- Need: 60 a year, one per cart.
- Supports a transfer cart's deck across the top of its battery bay.
- It spans crosswise between a long beam's side, 405 mm left of the cart's centre line, and an upright partition 212 mm to the right.
- Lengthwise, from the cart's middle, the beam's side has gas openings right under the deck from -260 to -120 mm, from -50 to 90 mm and from 355 to 495 mm. They must stay open.
- The battery tray slides out sideways below; its top edge passes 133 mm under the deck.
- Load: one foot of a four-footed 10 t load, 25 kN, anywhere along the span.
- Battery gas and some acid mist.

The foot in mid-span is the case to size for: 25 kN x 0.617 m / 4 = 3.9 kN m. A channel of 100 x 50 mm with 6 mm walls all round, as drawn, has a modulus of about 33 cm³ with its web upright, so it sees 116 MPa. The rolled one has 8.5 mm flanges and 41 cm³, and sees 94 MPa. The deck above will help, but I don't count on it.

S355 channel needs only two square saw cuts, at 617 mm. A flat bar would lack sideways stiffness, and a built-up section would add welding for nothing.

At 100 mm deep it leaves 33 mm over the passing tray. Its 50 mm flanges take up the space from 115 to 165 mm behind the cart's middle, which keeps 25 mm from the nearer gas opening. It has no holes, and it is painted with the frame against the mist.

The model, in CadQuery:

```python
"""Bay beam, drawn lying on its web: x runs across the cart from mid-span, y is the beam's height, and the flanges point along z, to the cart's front."""

import cadquery as cq

BEAM_X = 455
BEAM_W = 100
CHANNEL = (100, 50, 6)
PARTITION_X = 212

high, wide, wall = CHANNEL

beam = (
    cq.Workplane("YZ")
    .polyline([
        (-high / 2, 0),
        (high / 2, 0),
        (high / 2, wide),
        (high / 2 - wall, wide),
        (high / 2 - wall, wall),
        (wall - high / 2, wall),
        (wall - high / 2, wide),
        (-high / 2, wide),
    ])
    .close()
    .extrude((PARTITION_X + BEAM_X - BEAM_W / 2) / 2, both=True)
)

result = beam
```
